Before a shift, the operator calibrates a stylus instrument on a known ball and a known step. This block carries both.

- It lies loose across the jaws of a vise, bridging a gap of 42.5 mm. The jaws are 48 mm wide and ground level on top.
- The ball is 10 mm across. The stylus must trace over its crest and some way down both sides.
- The step is a gauge block, 30 long, 9 wide and 4.5 mm high. Its top and the surface that it stands on must both be open to the tip, in line with the ball.
- Both stay in the block for good and must not work loose.
- The tip presses with less than 50 mN, but the block is handled daily and gets dropped on steel.
- 120 a year.

The step is only as true as the surface under the gauge block, and that surface must survive daily handling. So the block is O1 tool steel, milled, hardened, then ground on its sole, its top and the gauge block's seat.

It is 58 mm long, so 15.5 mm in all rest on the jaws, and 24 mm wide. One end is a 6 mm plate, the seat. The gauge block leaves its first 6.5 mm free, so the tip can reach both surfaces.

The other end is 15 mm high. From it a lip reaches 8.5 mm over the gauge block's end, 0.5 mm above it, so the bonded gauge can't lift out.

The ball is bonded in a pocket 10.2 mm across and 5.5 mm deep. Its upper 4.5 mm stand free, nearly half the ball.

Inside corners of the slot and the pocket have 1.5 mm radii, so they don't crack in the quench.

CAD program (CadQuery, mm):

```python
"""Calibration block."""

import cadquery as cq

STANDARD_BALL_AT, STANDARD_BALL_D, STANDARD_STEP_X, STANDARD_SOLE, STANDARD_LIP_ZS = (45, 0, 14.5), 10, 38, 6, (11, 15)
STANDARD_R, STANDARD_HALF = 1.5, 12  # its inside corners are round for the quench

(x, _, z), (lip, top), r = STANDARD_BALL_AT, STANDARD_LIP_ZS, STANDARD_BALL_D / 2

block = (
    cq.Workplane("XZ")
    .polyline([(0, 0), (58, 0), (58, top), (28, top), (28, lip), (STANDARD_STEP_X, lip),
               (STANDARD_STEP_X, STANDARD_SOLE), (0, STANDARD_SOLE)])
    .close()
    .extrude(STANDARD_HALF, both=True)
    .edges("|Y")
    .edges(cq.selectors.BoxSelector(
        (STANDARD_STEP_X - 1, -STANDARD_HALF, STANDARD_SOLE - 1),
        (STANDARD_STEP_X + 1, STANDARD_HALF, lip + 1),
    ))
    .fillet(STANDARD_R)
)

pocket = (
    cq.Workplane("XY", origin=(x, 0, z - r))
    .circle(r + 0.1)
    .extrude(top - (z - r))
    .faces("<Z")
    .edges()
    .fillet(STANDARD_R)
)

result = block.cut(pocket)
```
